We need the back wall of a sewing box's top tray, which is divided into cells and has a hinged lid.

- The tray is 352 mm long and its walls rise 33 mm above the floor panel's lip. Take heights from there and lengths from the middle.
- The end walls are 10 mm thick, with fingers at 0–5, 11–17 and 23–29 mm.
- Three cross dividers, 4 mm thick, meet the wall at -84, 0 and 84 mm. They drop in from above and reach 2.5 mm past the inner face.
- Two hinges sit on the outer face, centred at ±110 mm. Each has three 2 mm screws, 10 mm apart, at height 27 mm, entering 6.5 mm.
- A knock on the open lid pulls about 63 N on each screw.
- No screw may come through.

Yearly need: 10,000.

Two kinds of cut share a thin wall here, from opposite faces. The divider slots are 3 mm deep on the inside, and the hinge pilots are 7.5 mm deep from the outside. In 10 mm pine they would meet if they lined up, but the nearest pair is about 13 mm apart along the wall.

The slots are 4.3 mm wide for 4 mm dividers and run the full height, so a divider slides down to the floor. The 0.5 mm of extra depth absorbs variation in its sawn length.

The hinge pilots are 1.4 mm for 2 mm screws, and 2.5 mm of wood stays behind them. Planed strip with lengthwise grain gives the screws side grain to hold in. The ends are notched by a disc cutter to fit the end walls, with 0.1 mm for glue.

The part in CadQuery (millimetres):

```python
"""Top back."""

import cadquery as cq

LENGTH = 352
WALL = 10
TOP_H = 35
EDGE = 1  # radius of the outer edges; the others are eased by sanding and drawn sharp
FINGER, GLUE_GAP = 6, 0.1
PLAY = 0.3
FIRST_FINGER = 5
LIP = 2
CELL = 84
HOUSING = 3
DIVIDER_T = 4
HINGE_X = 110
HINGE_HOLES = [(x, -6) for x in (-10, 0, 10)]  # near the pin, far from the edge that the leaf heels on
HINGE_SCREW = dict(d=2, length=8, clear=2.2, pilot=1.4, depth=7.5)
ON_BASE = (True, True, False)
OUTSIDE = "XZ"  # of a wall: x along it, y up from its base
DIVIDER_X = (-CELL, 0, CELL)
SLOT = DIVIDER_T + PLAY


def pair(x):
    return (-x, x)


def notches(height, first, at_base):
    """Lower and upper flank of each notch in a wall's end."""
    lines = [first - FINGER, *range(first, height - 2, FINGER)]
    return [(z - GLUE_GAP / 2, z + FINGER + GLUE_GAP / 2) for z in lines[0 if at_base else 1::2]]


def finger_wall(length, height, at_base, first=FIRST_FINGER):
    """A wall along x with its outer face on y = 0 and its rim up; at_base: its lowest notch is open."""
    wall = (
        cq.Workplane("XY")
        .box(length, WALL, height, centered=(True, False, False))
        .edges()
        .filter(lambda e: e.Center().y < WALL - EDGE and e.Center().z > EDGE)
        .fillet(EDGE)
    )
    for low, high in notches(height, first, at_base):
        wall = wall.cut(
            cq.Workplane(OUTSIDE)
            .pushPoints([(x, (low + high) / 2) for x in pair(length / 2)])
            .rect(2 * WALL, high - low)
            .extrude(-WALL)
        )
    return wall


def with_pilots(blank, places, screw):
    """Blind pilot holes in a wall's outer face."""
    pilots = (
        cq.Workplane(OUTSIDE)
        .pushPoints(places)
        .circle(screw["pilot"] / 2)
        .extrude(-screw["depth"])
    )
    return blank.cut(pilots)


def with_housings(blank):
    """Slots across a top wall's inner face for the dividers."""
    slots = (
        cq.Workplane("XY")
        .pushPoints([(x, WALL) for x in DIVIDER_X])
        .box(SLOT, 2 * HOUSING, TOP_H, centered=ON_BASE)
    )
    return blank.cut(slots)


def hinge_pilots(height):
    return [(at + x, height + z) for at in pair(HINGE_X) for x, z in HINGE_HOLES]


wall = with_housings(finger_wall(LENGTH, TOP_H - LIP, at_base=True))

result = with_pilots(wall, hinge_pilots(TOP_H - LIP), HINGE_SCREW)
```
